The encoder cable of a servo motor leaves through the top of a cast cable box, and this part closes that box and carries the cable's gland, which passes on any tug on the cable. From the centre of the opening, 29 x 24 mm, the box has M3 threads at (±14, ±14.5) mm; the gland has an M16 x 1.5 stem, a flange 25.6 mm across on top and a lock nut 19 mm across flats below, and a 1 mm rubber gasket lies under the part. The box top measures 41 x 40 mm and may be overhung by up to 2 mm. Oil mist is about, and 3,000 a year are wanted.

Nothing here needs a third dimension, so it is a flat square of DC01 steel, laser-cut with no tooling and painted against rust: 40 × 40 mm with 2 mm corners, which matches the box top.

The gland goes through a plain 16.2 mm hole in the middle, and its own lock nut clamps it, so the plate needs no large thread. The nut is 21.9 mm over its corners and passes the 24 mm opening, so cable, gland and plate can be joined first and lowered on together.

At 2.5 mm thick, with 11.9 mm of steel left on each side of the hole, the plate stays stiff between its screws, presses the gasket evenly and takes the cable's pull. The four screw holes are 3.4 mm.

The part in OpenSCAD (millimetres):

```openscad
// Cable plate.

$fn = 96;

eps = 0.01;

clearance_m3 = 3.4;

plate = [40, 40, 2.5];
plate_radius = 2;
plate_screws = corners_of(14, 14.5);
grommet_thread = [16, 1.5];

function corners_of(x, y) = [[x, y], [-x, y], [-x, -y], [x, -y]];

// Holes along Z, from start to end.
module holes(spots, d, start, end) {
    for (spot = spots)
        translate([spot.x, spot.y, min(start, end) - eps])
            cylinder(d = d, h = abs(end - start) + 2 * eps);
}

module cable_plate(thickness) {
    difference() {
        linear_extrude(thickness)
            offset(r = plate_radius)
                square([plate.x - 2 * plate_radius, plate.y - 2 * plate_radius], center = true);
        holes(plate_screws, clearance_m3, 0, thickness);
    }
}

difference() {
    cable_plate(plate.z);
    holes([[0, 0]], grommet_thread[0] + 0.2, 0, plate.z);
}
```
